Two endless tracks carry a pool robot over tiles and up walls; one of them also passes drive to the front axle. 40,000 are needed a year.

Datum: the front wheel's axis and the track's inner edge.
- The rear axis is 250 mm behind and 5.7 mm higher. Both centres are fixed.
- The wheels carry the track at radii of 43.8 mm in front and 49.5 mm behind. They have 32 and 36 grooves, about 6 mm wide and 3.1 mm deep.
- Wheel rims guide the inner edge. Stops in the grooves begin 27.5 mm outward; the wheels' outer lips end at 36 mm.
- A brush on the front axis reaches 49.9 mm and should press about 0.5 mm into the floor.
- Pull: 61 N running, 122 N at stall.
- Chlorinated water, wet tiles, sun.

With fixed centres and no tensioner, the track itself must be the spring. TPU of 85 Shore A, moulded 0.8 % short, stretches over the wheels to about 24 N. The running pull of 61 N stretches the 35 x 3.4 mm band by about 2 %.

That stretch changes the tooth pitch, so the 90 inner teeth are clearly narrower than the grooves: 3.9 mm at the root in 6 mm. They are 3 mm high. They start 8 mm from each edge, so their outer ends, at 27 mm, meet the wheel's stops and guide the track.

Band and lugs together are 5.6 mm thick. This puts the floor 49.4 mm under the front axis, where the brush just presses on it. The 40 V-shaped lugs point to alternate sides.

The track is injection moulded as a closed loop, without a joint that could tear. Mould halves meshing like combs form the lugs.

CAD program (build123d, mm):

```python
"""Track."""

import math
from functools import cache
from build123d import *

WHEELBASE = 250
FRONT_RIBS, REAR_RIBS, TRACK_TEETH = 32, 36, 90
TRACK_PITCH = 2 * WHEELBASE / (TRACK_TEETH - (FRONT_RIBS + REAR_RIBS) / 2)
TRACK_WIDTH = 35
BAND = 3.4
LUG = 2.2
LUG_PAIRS = 20
TRACK_SHORT = 1.6  # at each end: the wheels stretch it 0.8 %, to about 24 N; it is drawn as moulded
LUG_CHAMFER, LUG_GROOVE = 1.9, 0.56  # the grooves from both edges end at that share of the width
TOOTH_HIGH, TOOTH_WIDE, TOOTH_MARGIN = 3, 3.6, 8
FRONT_R, REAR_R = (n * TRACK_PITCH / math.tau - BAND / 2 for n in (FRONT_RIBS, REAR_RIBS))
FRONT_Z, REAR_Z = FRONT_R + BAND + LUG, REAR_R + BAND + LUG
TRACK_BASE = WHEELBASE - 2 * TRACK_SHORT
TRACK_SLOPE = math.degrees(math.atan2(REAR_Z - FRONT_Z, TRACK_BASE))
SIDES = (-1, 1)


def rounded(corners):
    """A face in the XY plane from (x, y) or (x, y, radius) corners."""
    with BuildSketch(mode=Mode.PRIVATE) as sketch:
        with BuildLine():
            Polyline([c[:2] for c in corners], close=True)
        make_face()
        for x, y, *radius in corners:
            if radius and radius[0]:
                fillet(sketch.vertices().sort_by_distance((x, y, 0))[0], radius[0])
    return upward(sketch.face())


def upward(face):
    return face if face.normal_at().Z > 0 else -face


def prism(face, start, end, draft=0.0, plane=Plane.XY):
    """The face drawn along the plane's normal from start to end; it narrows by the draft."""
    high = Vector(0, 0, abs(end - start))
    solid = Solid.extrude_taper(face, high, draft) if draft else Solid.extrude(face, high)
    return plane.offset(start) * (solid if end > start else solid.mirror(Plane.XY))


TRACK_SPAN = math.hypot(TRACK_BASE, REAR_Z - FRONT_Z)
TRACK_RUN = math.sqrt(TRACK_SPAN ** 2 - (REAR_R - FRONT_R) ** 2)
WRAPS = (180 - 2 * TRACK_SLOPE, 180 + 2 * TRACK_SLOPE)


def track_outline(grow):
    """A face inside the track: x runs rearward and y up from the centre of its front end. As moulded, that lies 1.6 behind the front wheel's axis."""
    front, rear = Vector(0, 0), Vector(TRACK_BASE, REAR_Z - FRONT_Z)
    on = lambda centre, r, angle: centre + Vector(r + grow, 0).rotate(Axis.Z, angle)
    top = 90 + 2 * TRACK_SLOPE
    nose, tail = [on(front, FRONT_R, a) for a in (top, 180, 270)], [on(rear, REAR_R, a) for a in (270, 0, top)]
    return upward(Face(Wire([Edge.make_three_point_arc(*nose), Edge.make_line(nose[-1], tail[0]), Edge.make_three_point_arc(*tail), Edge.make_line(tail[-1], nose[0])])))


def along_track(share):
    """The place on the band's inner face at that share of its length from under the front axle; its x points outward."""
    arcs = [math.radians(wrap) * (r + BAND / 2) for wrap, r in zip(WRAPS, (FRONT_R, REAR_R))]
    s = share % 1 * (2 * TRACK_RUN + sum(arcs))
    rear = Pos(TRACK_BASE, REAR_Z - FRONT_Z)
    if s < TRACK_RUN:
        return Rot(Z=-90) * Pos(FRONT_R, s)
    if s < TRACK_RUN + arcs[1]:
        return rear * Rot(Z=-90 + WRAPS[1] * (s - TRACK_RUN) / arcs[1]) * Pos(REAR_R, 0)
    if s < 2 * TRACK_RUN + arcs[1]:
        return rear * Rot(Z=-90 + WRAPS[1]) * Pos(REAR_R, s - TRACK_RUN - arcs[1])
    return Rot(Z=-90 + WRAPS[1] + WRAPS[0] * (s - 2 * TRACK_RUN - arcs[1]) / arcs[0]) * Pos(FRONT_R, 0)


LUG_PLACES = [along_track((k + 0.5) / (2 * LUG_PAIRS)) for k in range(2 * LUG_PAIRS)]


def across_track(share):
    return share * (TRACK_WIDTH + 2) - 1


def lug(groove, flipped):
    """A V lug: two legs at one edge of the track and a point at the other."""
    across = lambda share: across_track(1 - share if flipped else share)
    with BuildPart() as part:
        with BuildSketch(Plane.YZ.offset(-4)):
            with BuildLine():
                for side in SIDES:
                    ThreePointArc((side * 8.5, across(0)), (side * 7, across(0.5)), (side * 1.8, across(1)))
                    Polyline((side * 8.5, across(0)), (side * 3.6, across(0)), (side * 2.2, across(groove - 0.06)))
                ThreePointArc((-2.2, across(groove - 0.06)), (0, across(groove)), (2.2, across(groove - 0.06)))
                Line((-1.8, across(1)), (1.8, across(1)))
            make_face()
        extrude(amount=BAND + LUG + 5)
    return part.solid()


@cache
def make_track():
    """Polyurethane of 85 Shore A; the drive's rated 61 N stretch it 2 %."""
    lugs = (lug(LUG_GROOVE, False), lug(1 - LUG_GROOVE, True))
    tooth = prism(rounded([(1, -TOOTH_WIDE / 2 - 0.4), (1, TOOTH_WIDE / 2 + 0.4), (-TOOTH_HIGH, TOOTH_WIDE / 2 - 0.6), (-TOOTH_HIGH, -TOOTH_WIDE / 2 + 0.6)]), TOOTH_MARGIN, TRACK_WIDTH - TOOTH_MARGIN)
    with BuildPart() as track:
        with BuildSketch():
            add(track_outline(BAND + LUG))
        extrude(amount=TRACK_WIDTH)
        chamfer(track.edges().filter_by(Axis.Z, reverse=True), LUG_CHAMFER)
        add(Compound([place * lugs[k % 2] for k, place in enumerate(LUG_PLACES)]), mode=Mode.INTERSECT)
        add(prism(track_outline(BAND), 0, TRACK_WIDTH))
        add(prism(track_outline(0), -1, TRACK_WIDTH + 1), mode=Mode.SUBTRACT)
        add([along_track(k / TRACK_TEETH) * tooth for k in range(TRACK_TEETH)])
    return track.part


result = make_track()
```
